Each of a probe station's two fine slides is pushed by a micrometer head, which this bracket holds on the plate under the slide. Origin: tip of the micrometer's spindle at mid travel; x outward along the spindle, z up.

- Plate: its edge is at x 0, from z -28 (on one slide -28.5) to -5 within y ±29, with M3 threads at y ±14, z -16.5.
- Micrometer: stem 9.5 mm across, from x 13 to 25; a larger sleeve follows. It must neither turn nor slip, and must come out for replacement.
- Force: a spring presses the slide on the spindle with up to 44 N.
- Motion: the slide, and what it carries below z 10, comes out to x 12.5. Within y ±29 its underside is at z -4.
- The spindle must lie square to the plate's edge.
- Quantity: 120 a year, two for each station.

The slide moves out over its own bracket, and that sets the side view: a low foot first, then an upright. The foot is 8 mm high, enough for the 6.2 mm counterbores of its screws, and passes 8.5 mm under the slide. The upright begins at x 13, 0.5 mm beyond the slide's farthest point, and is 12 mm thick, the full length of the stem.

It is milled from aluminium 6061-T6, and the stem's bore is reamed. An M4 set screw from above holds the stem. There are 4.25 mm of metal over the bore, enough for a screw 4 mm long to lie below the surface.

The foot is 38 mm wide, so its screws pass on either side of the upright, which is 18 mm wide. The spring's 44 N tips the bracket about the foot's lower edge, 20.5 mm below the spindle and 4 mm below the screws. Each screw takes 44 x 20.5 / (2 x 4) = 113 N, which is little for M3.

CAD program (CadQuery, mm):

```python
"""Micrometer bracket."""

import cadquery as cq

M3_CLEAR = 3.4
M3_COUNTERBORE = 6.2
HEAD_SINK = 0.4  # a cap head lies this far under the face
FINE_T = 8
FINE_GAP = 8.5
SPINDLE_Z = FINE_GAP + FINE_T / 2
STEM_D = 9.5
STEM = (13, 25)
CLAMP_RISE = 9  # from a micrometer's axis to the top of its bracket
BRACKET_SCREWS = [(y, -FINE_T / 2) for y in (-14, 14)]


def make_micrometer_bracket():
    """About the spindle's tip, x along the micrometer."""
    low = -SPINDLE_Z - FINE_T
    length = STEM[1] - STEM[0]

    foot = cq.Workplane("XY", origin=(0, 0, low)).box(STEM[1], 38, FINE_T, centered=(False, True, False))
    clamp = (
        cq.Workplane("XY", origin=(STEM[0], 0, -SPINDLE_Z))
        .box(length, 18, SPINDLE_Z + CLAMP_RISE, centered=(False, True, False))
        .edges("|X and >Z")
        .fillet(3)
    )

    return (
        foot.union(clamp)
        .faces(">X")
        .workplane(origin=(STEM[1], 0, 0))
        .hole(STEM_D, length)
        .faces(">Z")
        .workplane(origin=(sum(STEM) / 2, 0, CLAMP_RISE))
        .hole(4, CLAMP_RISE)
        .faces(">X")
        .workplane(origin=(STEM[1], 0, 0))
        .pushPoints([(y, z - SPINDLE_Z) for y, z in BRACKET_SCREWS])
        .cboreHole(M3_CLEAR, M3_COUNTERBORE, 3 + HEAD_SINK, STEM[1])
    )


result = make_micrometer_bracket()
```
